A fast cloth door winds up on a roller above its opening. This is the roller's barrel.

- Cloth: 1,790 mm wide, 3,200 long and 1 thick. Its top hem is held on the barrel. Both edges have a 3 mm bead, which must wind on a smaller neck, so the barrel ends 45 short of each edge.
- Shafts are held at both ends by welded discs, one near the barrel's end and one 150 further in.
- The drive turns at 187 rpm, and the door must run at 0.9 m/s or more, even when nearly unwound.
- Hanging load: about 9 kg. Torque: 48 N m at most.
- The axis is 102 in front of a wall, which the full roll must clear by 25.
- 48 a year; indoors, dusty.

Speed sets the diameter. At 187 rpm a bare 100 mm barrel takes up π × 0.1 × 187 / 60 = 0.98 m/s; a tube of 80 would manage only 0.78. With 3,200 mm of 1 mm cloth wound on, the roll grows to a radius of about 60, and to 65 over the bar that clamps the hem, which leaves some 37 to the wall.

The length is 1,790 − 2 × 45 = 1,700. A 3 mm wall in mild steel S235 takes the welds of the discs. It is also stiff: with its own 12 kg, the clamping bar's 0.8 kg and the 9 kg of the door, the barrel sags less than 0.1 mm, so the cloth winds straight.

The barrel is stock tube sawn to length, and is painted after the shafts are welded in. A plain tube would have nothing to hold the cloth's top hem. So twelve M4 threads go through the wall, in a line along the barrel, 150 apart and the first 25 from the end, where they clear the discs. They are plugged while the barrel is painted. Countersunk screws M4 × 8 then clamp the hem under a 20 × 3 flat bar. At the full 48 N m the cloth pulls with 48 / 0.05 = 960 N, which is 80 N a screw.

The bar, 1,700 long with twelve countersunk holes to match, and twelve 5 mm holes in the hem are asked of the door's designer.

CAD program (FreeCAD, mm):

```python
"""Roller tube."""

import FreeCAD as App
import Part
from FreeCAD import Vector

ROLLER = 100
ROLLER_WALL = 3
ROLLER_LENGTH = 1700
HEM_THREAD = 4  # M4, drawn at its full diameter
HEM_THREADS_AT = [25 + 150 * k for k in range(12)]  # from the barrel's end, for the bar that clamps the cloth's hem


bore = ROLLER - 2 * ROLLER_WALL
outside = ROLLER
length = ROLLER_LENGTH

sleeve = Part.makeCylinder(outside / 2, length).cut(Part.makeCylinder(bore / 2, length))
sleeve.rotate(Vector(0, 0, 0), Vector(0, 0, 1), 180)  # keeps the seam clear of the threads

# from the axis outward, so through one wall only
threads = [Part.makeCylinder(HEM_THREAD / 2, outside, Vector(0, 0, z), Vector(1, 0, 0)) for z in HEM_THREADS_AT]
sleeve = sleeve.cut(threads)

result = sleeve
Part.show(result)
```
